We need the rear half of a robot's torso shell. Technicians pull it straight back to reach the electronics, so it carries no wiring. Heights are from the floor, depths behind the robot's upright axis.

- Bottom: skirt edge at 830 mm, radius 130 mm. M4 tabs at 850 mm, 45° to each side of the back.
- Top: a dome's edge at 1,226 mm, 272 mm wide, 90 mm deep.
- Front half: meets it in the plane through the axis. Tabs bonded inside the two halves in turn, at four heights on each side, lock the seam flush.
- Two M6 pillars on the centre line end at depth 131 mm, heights 1,055 and 1,090 mm.
- Emergency stop at 1,140 mm, head 40 mm across, on a yellow plate at depth 130.5 mm. It must stay free and show yellow round it.
- Shoulder hubs, 50 mm across, pass out sideways at 1,140 mm. Their bracket reaches 137 mm out and 38 mm back, with that corner rounded by 6 mm, from 1,107 to 1,173 mm.

600 a year.

The stop button's plate stands further back than a slim torso would, so the shell needs a local hump. Making the whole back 134 mm deep would look heavy; here it is 102 mm deep at the shoulders and only the hump reaches 134 mm.

The shell is vacuum-formed ABS, 3 mm thick, because a mould for a piece some 300 mm wide and 395 mm tall is dear at 600 a year. The hump's face is 100 × 150 mm and its flanks spread toward the body, so it releases from the plug. Inside, it rests on the two pillars at 131 mm, and a push on the back goes to the frame.

A 44 mm hole passes over the 40 mm button head and leaves a 2 mm ring of yellow in view round it; the plate sits 0.5 mm inside the wall. Shoulder openings are 55 mm across, shared with the front half.

Holes are oversize, 6.5 mm for M4 and 9 mm for M6, to take up forming errors. The M6 holes alone let the shell sit 1.5 mm off centre, which would leave only 0.5 mm of yellow on one side, so centre it on the button before tightening the screws. The half is 306 mm wide at the shoulders, to clear the bracket inside.

The part in FreeCAD (millimetres):

```python
"""Torso back."""

import math
import FreeCAD as App
import Part
from FreeCAD import Vector


def sin(a):
    return math.sin(math.radians(a))


def cos(a):
    return math.cos(math.radians(a))


def tan(a):
    return math.tan(math.radians(a))


SKIN = 3  # wall of the vacuum-formed shells
FORM_DRAFT = 3
SEAM = 0.6  # gap between formed shells
WAIST_Z, WAIST_R = 830, 130
TORSO_TOP, TRIM_TOP = 1226, 1274
TORSO = ((WAIST_Z + SEAM, WAIST_R, WAIST_R, WAIST_R), (880, 126, 123, 123), (960, 133, 114, 114), (1050, 147, 107, 107),
         (1140, 153, 102, 102), (1190, 149, 96, 96), (TORSO_TOP, 136, 90, 90))  # each row: height, half width, depth to the front, depth to the back
HUMP_W, HUMP_H, HUMP_Y, HUMP_Z = 100, 150, 134, 1095  # back hump
STOP_Z = 1140
STOP_WAY = 44
SHOULDER_HOLE = 55
SHOULDER_Z = 1140
FLOAT = {4: 6.5, 6: 9}  # holes in skirt and torso, under large washers: two of them take up 2.5 each way of weld, bend and shrinkage
WAIST_DROP = 20
TORSO_ANGLES = (45, 135)
SPACER_BOLTS = (1055, 1090)


def smooth(rows, column, x):
    """A column's value at station x, on a smooth curve through the rows."""
    def rate(k):
        a, b = rows[max(k - 1, 0)], rows[min(k + 1, len(rows) - 1)]
        return (b[column] - a[column]) / (b[0] - a[0])
    for k, way in ((0, -1), (len(rows) - 1, 1)):
        if way * (x - rows[k][0]) >= 0:
            return rows[k][column] + rate(k) * (x - rows[k][0])
    k = max(i for i, row in enumerate(rows) if row[0] <= x)
    step = rows[k + 1][0] - rows[k][0]
    t = (x - rows[k][0]) / step
    return (1 - t) ** 2 * ((1 + 2 * t) * rows[k][column] + t * step * rate(k)) + t * t * ((3 - 2 * t) * rows[k + 1][column] + (t - 1) * step * rate(k + 1))


def size(column, z, inset=0):
    if inset:
        return min(size(column, z + inset * sin(a)) - inset * cos(a) for a in range(-90, 91))
    return smooth(TORSO, column, z)


def stations(inset, count=36):
    """Evenly spaced along the outline. A room runs past an open end."""
    past = 1 if inset else 0
    z0, z1 = TORSO[0][0] - past, TORSO[-1][0] + past
    fine = [z0 + (z1 - z0) * (1 - cos(a)) / 2 for a in range(181)]
    line = [(z, size(1, z, inset)) for z in fine]
    run = [0]
    for a, b in zip(line, line[1:]):
        run.append(run[-1] + math.dist(a, b))
    rows = list(zip(run, fine))
    return [smooth(rows, 1, k / count * run[-1]) for k in range(count + 1)]


def spline(points, first, last):
    """A cubic spline through points one unit of parameter apart, with the given end derivatives."""
    n = len(points) - 1
    slopes = [first] + [Vector(0, 0, 0)] * (n - 1) + [last]
    for _ in range(40):
        for i in range(1, n):
            slopes[i] = ((points[i + 1] - points[i - 1]) * 3 - slopes[i - 1] - slopes[i + 1]) * 0.25
    poles = [points[0], points[0] + first * (1 / 3)]
    for i in range(1, n):
        poles.append((points[i] + slopes[i] * (1 / 3)) * 2 - points[i + 1] + slopes[i + 1] * (1 / 3))
    poles += [points[n] - last * (1 / 3), points[n]]
    curve = Part.BSplineCurve()
    curve.buildFromPolesMultsKnots(poles, [4] + [1] * (n - 1) + [4], [float(i) for i in range(n + 1)], False, 3)
    return curve.toShape()


def arch(z, inset, past):
    half, deep = size(1, z, inset), size(3, z, inset)
    points = [Vector(-half * cos(a), deep * sin(a), z) for a in range(0, 181, 15)]
    foot = half / cos(FORM_DRAFT) + past * tan(FORM_DRAFT)
    points[0], points[-1] = Vector(-foot, -past, z), Vector(foot, -past, z)
    length = (points[1] - points[0]).Length
    first, last = (Vector(sin(FORM_DRAFT), way * cos(FORM_DRAFT), 0) * length for way in (1, -1))
    return Part.Wire([spline(points, first, last), Part.LineSegment(points[-1], points[0]).toShape()])


def torso_back(inset):
    """The solid behind the parting; with an inset, the room inside it, which reaches past the parting."""
    past = 0.2 if inset else 0
    return Part.makeLoft([arch(z, inset, past) for z in stations(inset)], True, False, False, 8)


def rounded_rectangle(w, h, r, y):
    """Upright, at depth y, round the middle of the hump."""
    arcs = []
    for k, (i, j) in enumerate(((1, 1), (-1, 1), (-1, -1), (1, -1))):
        centre = Vector(i * (w / 2 - r), y, HUMP_Z + j * (h / 2 - r))
        arcs.append([centre + Vector(r * cos(a), 0, r * sin(a)) for a in (90 * k, 90 * k + 45, 90 * k + 90)])
    edges = []
    for here, after in zip(arcs, arcs[1:] + arcs[:1]):
        edges.append(Part.Arc(*here).toShape())
        edges.append(Part.LineSegment(here[2], after[0]).toShape())
    return Part.Wire(edges)


def torso_boss(inset):
    """The hump on the back."""
    wide, high = HUMP_W + 90, HUMP_H + 90
    lean = math.degrees(math.atan2((wide - HUMP_W) / 2, HUMP_Y - 30))
    flank = inset * tan(45 - lean / 2)
    top = HUMP_Y - inset
    boss = Part.makeLoft([
        rounded_rectangle(wide - 2 * inset / cos(lean), high - 2 * inset / cos(lean), 50 - inset, 30),
        rounded_rectangle(HUMP_W - 2 * flank, HUMP_H - 2 * flank, 24 - flank, top),
    ], True, True)
    return boss.makeFillet(9 - inset, [e for e in boss.Edges if e.CenterOfMass.y > top - 0.01])


def waist_hole(angle, z):
    """A bolt hole square to the torso's surface."""
    def spot(a, height):
        return Vector(size(1, height) * cos(a), size(2, height) * sin(a), height)
    normal = (spot(angle + 1, z) - spot(angle - 1, z)).cross(spot(angle, z + 1) - spot(angle, z - 1))
    normal.normalize()
    return Part.makeCylinder(FLOAT[4] / 2, 8, spot(angle, z) - normal * 6, normal)


shell = torso_back(0).fuse(torso_boss(0))
shell = shell.cut(torso_back(SKIN).fuse(torso_boss(SKIN)))
shell = shell.cut(Part.makeBox(400, SEAM, TRIM_TOP - WAIST_Z + 1, Vector(-200, -SEAM / 2, WAIST_Z - 1)))
shell = shell.cut(Part.makeBox(400, 400, TRIM_TOP - TORSO_TOP + SEAM, Vector(-200, -200, TORSO_TOP - SEAM)))
shell = shell.cut(Part.makeCylinder(SHOULDER_HOLE / 2, 400, Vector(-200, 0, SHOULDER_Z), Vector(1, 0, 0)))
for angle in TORSO_ANGLES:
    shell = shell.cut(waist_hole(angle, WAIST_Z + WAIST_DROP))
for z in SPACER_BOLTS:
    shell = shell.cut(Part.makeCylinder(FLOAT[6] / 2, 50, Vector(0, 100, z), Vector(0, 1, 0)))
shell = shell.cut(Part.makeCylinder(STOP_WAY / 2, 50, Vector(0, 100, STOP_Z), Vector(0, 1, 0)))  # it passes over the stop button's head

result = shell
Part.show(result)
```
